A fitter turns this knob with oily fingers to set a valve's pressure.
- Shaft: 8.97 mm in diameter, 7 mm long, with a flat 3.8 mm from the axis. Datum is the shaft's outer end.
- Held by one M4 x 8 set screw on the flat, which must not stand out where fingers grip.
- A 19 mm hexagon locknut begins 8 mm from the datum and must stay free to turn.
- Torque up to 0.4 Nm in normal use; a key in the shaft's end, which must stay reachable, takes over when it is higher.
- The shaft's axis lies 25 mm from the faces of the neighbouring valves.
- Machine shop, oil and coolant mist.
- 2,000 a year.

Grip and a hidden set screw decide the diameter. At 25 mm the wall round the 9 mm bore is 8 mm, so the M4 x 8 screw, standing on the flat, ends 0.7 mm below the rim. The fitter's 0.4 Nm then needs 32 N at the rim, and the neighbouring valves leave 12.5 mm for fingers.

Forty flutes, 0.4 mm deep, give hold with oily hands. They have the radius of a 1.5 mm cutter and run straight through. Both rims have a 0.8 mm chamfer.

The knob is 7 mm thick, as long as the shaft, which leaves 1.5 mm of metal on each side of the M4 hole and 1 mm to the locknut. The bore goes through, so a key reaches the shaft's end.

It is turned from 6061-T6 bar, fluted on the mill, tapped and anodised black against coolant.

The model, in build123d:

```python
"""Knob."""

from build123d import *

BREAK = 0.3
LAND_D = 27
KNOB_D, KNOB_T, KNOB_EDGE, FLUTES, FLUTE_D, FLUTE_DEPTH = 25, 7, 0.8, 40, 1.5, 0.4
SHANK_D = 9
SET_D = 4
FLUTE_R = (KNOB_D + FLUTE_D) / 2 - FLUTE_DEPTH
CUT = Mode.SUBTRACT


def barrel(d, length, edge=BREAK):
    """A cylinder with both edges broken."""
    return [(d - 2 * edge, 0), (d, edge), (d, length - edge), (d - 2 * edge, length)]


def turn(outline, mode=Mode.ADD):
    """Revolves a half section, closed to the axis."""
    points = dict.fromkeys([(0, outline[0][1]), *[(d / 2, z) for d, z in outline], (0, outline[-1][1])])
    with BuildSketch(Plane.XZ) as half:
        Polygon(*points, align=None)
    add(revolve(half.sketch, Axis.Z, mode=Mode.PRIVATE), mode=mode)


def hole(d, start, end):
    turn([(d, start), (d, end)], CUT)


def cross_holes(d, z, count, start=0):
    with Locations((0, 0, z)), PolarLocations(0, count, start):
        Cylinder(d / 2, LAND_D, rotation=(0, 90, 0), align=(Align.CENTER, Align.CENTER, Align.MIN), mode=CUT)


with BuildPart() as knob:
    turn(barrel(KNOB_D, KNOB_T, KNOB_EDGE))
    with BuildSketch(), PolarLocations(FLUTE_R, FLUTES):
        Circle(FLUTE_D / 2)
    extrude(amount=KNOB_T, mode=CUT)
    hole(SHANK_D, 0, KNOB_T)
    cross_holes(SET_D, KNOB_T / 2, 1)

result = knob.part
```
